- Lower surface of a drone's right outer wing, x 820.3 to 1,400 mm from the centre.
- Datum: y aft from the leading edge. Chord 208.4 mm at the inner end, 162 mm at the outer. Greatest depth below the chord plane about 9 mm and 7 mm.
- Cores and ribs lie 1.34 mm inside the surface.
- Aileron: x 890 to 1,399, hinged at 75% of the chord. Its round nose has a radius of 7.9 mm inboard and 6.5 mm outboard.
- Servo cover: 70 x 42 mm, corners R4, centred at x 1,097, y 91, parallel to the hinge line. It lies on a seat of the same outline that fills the window; its 1.6 mm plate stands about 1.4 mm proud of the skin, and its blister over the servo's arm about 15 mm.
- Latch post: 8 mm in diameter at x 836, y 79.
- Meets the upper skin at the chord plane.
- Sun and rain, -10 to 45 °C. 80 a year.

Three things break this surface: aileron, servo cover and latch post. I form the skin whole and cut them afterwards, so the sheet is drawn over an unbroken shape and the router sets every edge.

The material is ASA, which weathers well, drawn into a hollow tool for a true outside. With only 9 mm of depth it forms easily. The wall is 1.14 mm, which leaves 0.2 mm for glue.

The aileron's notch begins 5.5 mm ahead of the hinge line. That is less than the aileron's nose radius, so the skin laps the nose as a shroud and covers the gap at every angle. At the inner end the notch starts 1 mm before the aileron.

The servo window is 71 x 43 mm, 0.5 mm larger all round than its cover, and about 22 mm of skin remains between it and the notch. The latch post gets an 8.6 mm hole. The notch's corners are R2.5, so that no crack starts there.

The part in CadQuery (millimetres):

```python
"""Right outer lower skin, drawn belly up: x from the aircraft's centre, y aft from the leading edge, z from the chord plane toward the lower surface."""

import math
import cadquery as cq

SEAM = 0.08  # half the glue line between two formed halves
JOINT_X, TIP_X = 820, 1400
ROOT_CHORD, TAPER = 266, 0.08  # at x = 100; chord lost per mm of span
UPPER, LOWER, EDGE = (0.095, 0), (0.037, 0.8), 1.3  # depth / chord and fullness of the nose; half the trailing edge
SKIN = 1.14
LATCH_Y = 79
LATCH_X = 836
AILERON_X = 890
AILERON_HINGE = 0.75
AILERON_HORN = 1120
SHROUD = 5.5
PUSHROD = 43
COVER = ((-55, 15), (-27, 15))
COVER_Z = 5.2


def depth_at(s, length, shape, edge):
    """Height of an airfoil's surface over its chord, at the share s of it."""
    naca = 2.969 * math.sqrt(s) - 1.26 * s - 3.516 * s ** 2 + 2.843 * s ** 3 - 1.036 * s ** 4
    return shape[0] * length * naca * (1 + shape[1] * (1 - s) ** 6) + edge * s


def surface(length, shape, edge, inset=0, end=1, start=0):
    """Points (y, z) along one side of an airfoil, from its nose to the share end of its chord."""
    points = [(inset, start)]
    for k in range(1, 13):
        s = end * (k / 12) ** 2
        slope = (depth_at(s + 1e-5, length, shape, edge) - depth_at(s - 1e-5, length, shape, edge)) / (2e-5 * length)
        normal = inset / math.hypot(1, slope)
        points.append((s * length + normal * slope * (k < 12), depth_at(s, length, shape, edge) - normal))
    return points


def chord(x):
    return ROOT_CHORD - TAPER * (abs(x) - 100)


def wing_z(x, y, side=1):
    """Height of the wing's lower (1) or upper (-1) surface."""
    return side * depth_at(y / chord(x), chord(x), LOWER if side > 0 else UPPER, EDGE)


def aileron_hinge(x):
    """The hinge's place in the section at x."""
    y = AILERON_HINGE * chord(x)
    return y, (wing_z(x, y) + wing_z(x, y, -1)) / 2


def aileron_frame(x):
    a, b = (cq.Vector(u, *aileron_hinge(u)) for u in (x, x + 1))
    along = (b - a).normalized()
    return cq.Plane(a, along, cq.Vector(0, 0, 1) - along * along.z)


AILERON_SERVO = (4, -2.2)  # rise, tilt
OUTER_SPAN = (JOINT_X + 0.3, TIP_X)


def skin_section(x):
    """The formed skin's outline at x."""
    length = chord(x)
    outside = surface(length, LOWER, EDGE, start=SEAM)
    inside = surface(length, LOWER, EDGE, SKIN, 1 - SKIN / length, SEAM)[::-1]
    knots = list(range(13))
    return (
        cq.Workplane("YZ", origin=(x, 0, 0))
        .spline(outside, parameters=knots)
        .lineTo(length, SEAM)
        .lineTo(length - SKIN, SEAM)
        .lineTo(*inside[0])
        .spline(inside[1:], parameters=knots, includeCurrent=True)
        .close()
        .val()
    )


# A formed skin before it is routed
skin = cq.Workplane(obj=cq.Solid.makeLoft([skin_section(x) for x in OUTER_SPAN], True))

# What the router cuts out of the skin
x0, x1 = AILERON_X - 1, TIP_X + 20
aileron = (
    cq.Workplane("XY")
    .polyline([
        (x0, aileron_hinge(x0)[0] - SHROUD),
        (x1, aileron_hinge(x1)[0] - SHROUD),
        (x1, chord(x0) + 12),
        (x0, chord(x0) + 12),
    ])
    .close()
    .extrude(40)
    .edges("|Z")
    .fillet(2.5)
)

rise, tilt = AILERON_SERVO
frame = aileron_frame(AILERON_HORN)
pack = (
    cq.Location(frame)
    * cq.Location((0, -math.sqrt(PUSHROD ** 2 - rise ** 2), rise))
    * cq.Location((0, 0, 0), (1, 0, 0), tilt)
)
servo_x, servo_y, _ = (pack * cq.Location((0, 0, COVER_Z))).toTuple()[0]
xs, ys = COVER
servo = (
    cq.Workplane(cq.Plane((servo_x, servo_y, 0), (frame.xDir.x, frame.xDir.y, 0), (0, 0, 1)))
    .center(sum(xs) / 2, sum(ys) / 2)
    .rect(xs[1] - xs[0] + 1, ys[1] - ys[0] + 1)
    .extrude(40)
    .edges("|Z")
    .fillet(4.5)
)

LATCH_POST_D = 8
latch_post = cq.Workplane("XY").center(LATCH_X, LATCH_Y).circle((LATCH_POST_D + 0.6) / 2).extrude(40)

result = skin.cut(aileron).cut(servo).cut(latch_post)
```
